A bell crank's hub, 68 mm across, is open at its outer end and needs closing against dust, 400 times a year. The bearing's 47 mm outer ring lies 4 mm below the hub's face and must be held endways, with shims of up to 0.5 mm to take out the play. Inside that ring a fixed 30 mm washer and screw head rise 8 mm above the bearing and must not be touched as the crank swings. The hub's face has four M5 threads on a 57 mm circle. End loads are light.

With only light end loads, aluminium 6061 turned from bar will do. A spigot 3.5 mm long enters the hub's bore and presses the outer ring through the 0.5 mm shim. Thinner shims can be chosen to suit the play found at assembly.

The inside is hollowed to 41 mm, which leaves a rim that bears on the outer ring alone. The hollow is 8.5 mm deep, so it clears the fixed screw head by 1 mm and leaves a 3 mm end wall. The disc matches the hub at 68 mm. On the 57 mm circle, 12 mm counterbores run out through the rim; I accept that to keep the hub small.

CAD program (build123d, mm):

```python
"""Crank cap."""

import math
from typing import NamedTuple
from build123d import *

def polar(r, angle, about=(0, 0)):
    return about[0] + r * math.cos(math.radians(angle)), about[1] + r * math.sin(math.radians(angle))


def ring_of(count, r, start=0, about=(0, 0)):
    return [polar(r, start + 360 * k / count, about) for k in range(count)]


STOCK = 2.5  # on the machined faces of castings
LEAD_IN = 0.5  # chamfer of seats, spigots and shaft ends
PITCH = {3: 0.5, 4: 0.7, 5: 0.8, 6: 1, 8: 1.25, 10: 1.5, 12: 1.75, 14: 2}
CLEAR = {3: 3.4, 4: 4.5, 5: 5.5, 6: 6.6, 8: 9, 10: 11, 14: 15}
ON_Z = (Align.CENTER, Align.CENTER, Align.MIN)
UNDER_Z = (Align.CENTER, Align.CENTER, Align.MAX)


def top(z, x=0, y=0):
    return Plane((x, y, z), (1, 0, 0), (0, 0, 1))


def under(z, x=0, y=0):
    return Plane((x, y, z), (1, 0, 0), (0, 0, -1))


def flipped(spots):
    """The same pattern, seen from its other side."""
    return [(x, -y) for x, y in spots]


class Holes(NamedTuple):
    """Equal holes in one face: drilled, reamed or tapped, with an optional counterbore (diameter, depth)."""
    face: Plane
    spots: list
    d: float
    depth: float
    kind: str = "drill"
    through: bool = False
    head: tuple = ()
    fine: float = 0
    drilled: float = 0  # where a tap's hole goes deeper than usual

    @property
    def pitch(self):
        return self.fine or PITCH[self.d]

    @property
    def core(self):
        """Diameter and depth of the drilled hole."""
        if self.kind == "tap":
            return self.d - self.pitch, self.drilled or self.depth + (0 if self.through else 3 * self.pitch)
        return self.d, self.depth

    def places(self, lift=0):
        return [self.face.location * Pos(x, y, lift) for x, y in self.spots]

    def raised(self, stock):
        """The same holes, as drilled before their face is machined."""
        return self._replace(face=self.face.offset(stock), depth=self.depth + stock)

    def from_behind(self):
        """The same through holes, as drilled from their other end."""
        return self._replace(face=Plane(self.face.offset(-self.depth).origin, self.face.x_dir, -self.face.z_dir), spots=flipped(self.spots))

    def cut(self):
        with Locations(*self.places(1)):
            Cylinder(self.d / 2, self.depth + 1 + self.through, align=UNDER_Z, mode=Mode.SUBTRACT)
            if self.kind == "tap" and not self.through:
                Cylinder(self.core[0] / 2, self.core[1] + 1, align=UNDER_Z, mode=Mode.SUBTRACT)
        if self.head:
            with Locations(*self.places(-self.head[1])):
                Cylinder(self.head[0] / 2, self.head[1] + 2 * STOCK, align=ON_Z, mode=Mode.SUBTRACT)


class Seat(NamedTuple):
    """A round recess below a face; one that fits something has a lead-in. With no depth it is a spot face."""
    face: Plane
    d: float
    depth: float = 0
    fit: bool = False
    above: float = 2 * STOCK

    def cut(self):
        with Locations(self.face.offset(-self.depth)):
            Cylinder(self.d / 2, self.depth + self.above, align=ON_Z, mode=Mode.SUBTRACT)
        if self.fit:
            with Locations(self.face):
                Cone(self.d / 2 - LEAD_IN, self.d / 2 + LEAD_IN, 2 * LEAD_IN, align=UNDER_Z, mode=Mode.SUBTRACT)


def machine(*features):
    for feature in features:
        feature.cut()


def outline(points, plane=Plane.XY, round_at=None):
    """A closed sketch through points; round_at: {index of a corner: radius}."""
    with BuildSketch() as sketch:
        with BuildLine():
            Polyline(*points, close=True)
        make_face()
        for k, radius in (round_at or {}).items():
            fillet(sketch.vertices().sort_by_distance(points[k])[0], radius)
    face = sketch.face()
    return plane * (face if face.normal_at().Z > 0 else -face)


def spin(points, at=Plane.XY, round_at=None, mode=Mode.ADD):
    """Revolves (radius, height) points about the z axis of a plane."""
    section = outline(points, Plane(at.origin, at.x_dir, -at.y_dir), round_at)
    revolve(section, Axis(at.origin, at.z_dir), mode=mode)


HUB_D = 68
CRANK_BEARING, CRANK_CAP_SCREWS = (25, 47, 12), ring_of(4, 28.5, 45)  # 6005
SHIM = 0.5
SLIP = 0.03  # off a spigot's radius


def stepped(steps, bore=0, start=0):
    """The (radius, height) outline of a shaft from (diameter, end) steps, with a lead-in on each outer corner."""
    points, z = [(bore / 2, start)], start
    for k, (d, end) in enumerate(steps):
        r = d / 2
        rises, falls = k == 0 or steps[k - 1][0] < d, k == len(steps) - 1 or steps[k + 1][0] < d
        points += [(r - LEAD_IN, z), (r, z + LEAD_IN)] if rises else [(r, z)]
        points += [(r, end - LEAD_IN), (r - LEAD_IN, end)] if falls else [(r, end)]
        z = end
    return list(dict.fromkeys(points + [(bore / 2, z)]))


class Turned(NamedTuple):
    """A round piece along z: (diameter, end) steps from start, a through bore, then recesses and holes."""
    start: float
    steps: list
    bore: float = 0
    features: tuple = ()

    @property
    def profile(self):
        return stepped(self.steps, self.bore, self.start)

    def build(self):
        spin(self.profile)
        machine(*self.features)


def cap(d, thick, bore, spigot, hollow, deep, spots, m, head=(), through=0):
    """A bearing cap: its spigot, below z = 0, bears on the outer ring. Counterbores break out of its rim."""
    return Turned(-spigot, [(bore - 2 * SLIP, 0), (d, thick)], through, (Seat(under(-spigot), hollow, deep), Holes(top(thick), spots, CLEAR[m], thick, through=True, head=head)))


CRANK_CAP = cap(HUB_D, 8, CRANK_BEARING[1], 4 - SHIM, 41, 8.5, CRANK_CAP_SCREWS, 5, (12, 3))
piece = CRANK_CAP

with BuildPart() as part:
    piece.build()

result = part.part
```
